A saddle is driven along a welded gantry beam by a pinion on two butted racks, each 1200 mm long and 24 x 24 mm, and this part seats them on the beam's top face, level with a guide rail's seat beside it. Taking the middle of the run at the rack's back face as datum, the rack's M6 screws lie 8 mm toward the teeth at 125 mm pitch, ten to a rack, and at each end, 1282.7 mm out, a buffer stop stands on two M8 screws 16 mm either side of the back-face line. The pinion pulls with up to 3.8 kN and pushes the rack back with 1.5 kN, each stop catches the 117 kg head at 0.5 m/s, there is room for 45 mm behind the back-face line but only 33 mm toward the teeth, where the pinion's hub passes 1.5 mm lower than the rack's seat, and 60 are needed a year.

The teeth try to push the rack off sideways, and screws in clearance holes are a poor guide. The pad therefore has a shoulder 3.5 mm high along the 2400 mm of rack. It takes the 1.5 kN and keeps both racks in one line.

The blank is S235 flat, 50.8 x 22.2 mm and 2620 mm long, so that it also reaches under both buffer stops. It is welded to the beam and stress-relieved with it. Then the seat is milled to 15.5 mm in the same setting as the rail's, which brings the two level.

15.5 mm holds the 13 mm that the rack's M6 screws reach in and the 10 mm of the stops' M8. The shoulder ends with the racks, leaving a flat seat for each stop.

CAD program (FreeCAD, mm):

```python
"""Y rack pad."""

import FreeCAD as App
import Part
from FreeCAD import Vector

PAD_T = 15.5
SHOULDER = 3.5


def row(count, pitch, middle=0.0):
    return [middle + (k - (count - 1) / 2) * pitch for k in range(count)]


def pair(half, middle=0.0):
    return [middle - half, middle + half]


def holes_in(length, pitch):
    return row(int((length - 30) // pitch) + 1, pitch)


MODULE = 2
RACK = 24
RACK_HOLE_Y = 14
RACK_PITCH = 125
BUFFER_H = 20
END_STOP_T = 25.4
END_STOP_SCREW = 16
BEAM_X = 3480
HEAD_HALF = 165
Y_TRAVEL = 2170
Y_PAD_L = 2620
Y_PAD_W = 50.8
RACK_PAD_X = BEAM_X + 120
Y_PITCH_X = BEAM_X + 142
Y_RACK_L = 1200
Y_RACK_YS, Y_RACK_HOLES = row(2, Y_RACK_L), holes_in(Y_RACK_L, RACK_PITCH)
Y_STOP_Y = Y_TRAVEL / 2 + HEAD_HALF + BUFFER_H + END_STOP_T / 2


def grid(xs, ys, z=0.0):
    return [Vector(x, y, z) for x in xs for y in ys]


def block(x0, x1, y0, y1, z0, z1):
    return Part.makeBox(x1 - x0, y1 - y0, z1 - z0, Vector(x0, y0, z0))


def drilled(shape, places, d, depth):
    """Round holes; one at a thread's major diameter is tapped right through."""
    return shape.cut([Part.makeCylinder(d / 2, depth, p - Vector(0, 0, depth)) for p in places])


pad = block(-Y_PAD_L / 2, Y_PAD_L / 2, -Y_PAD_W / 2, Y_PAD_W / 2, 0, PAD_T)
pad = pad.fuse(block(-Y_RACK_L, Y_RACK_L, RACK_PAD_X - Y_PITCH_X + RACK - MODULE, Y_PAD_W / 2, PAD_T, PAD_T + SHOULDER))
pad = pad.removeSplitter()
pad = drilled(pad, grid([rack + y for rack in Y_RACK_YS for y in Y_RACK_HOLES], [RACK_PAD_X - Y_PITCH_X + RACK_HOLE_Y], PAD_T), 6, PAD_T)
pad = drilled(pad, grid(pair(Y_STOP_Y), pair(END_STOP_SCREW), PAD_T), 8, PAD_T)

result = pad
Part.show(result)
```
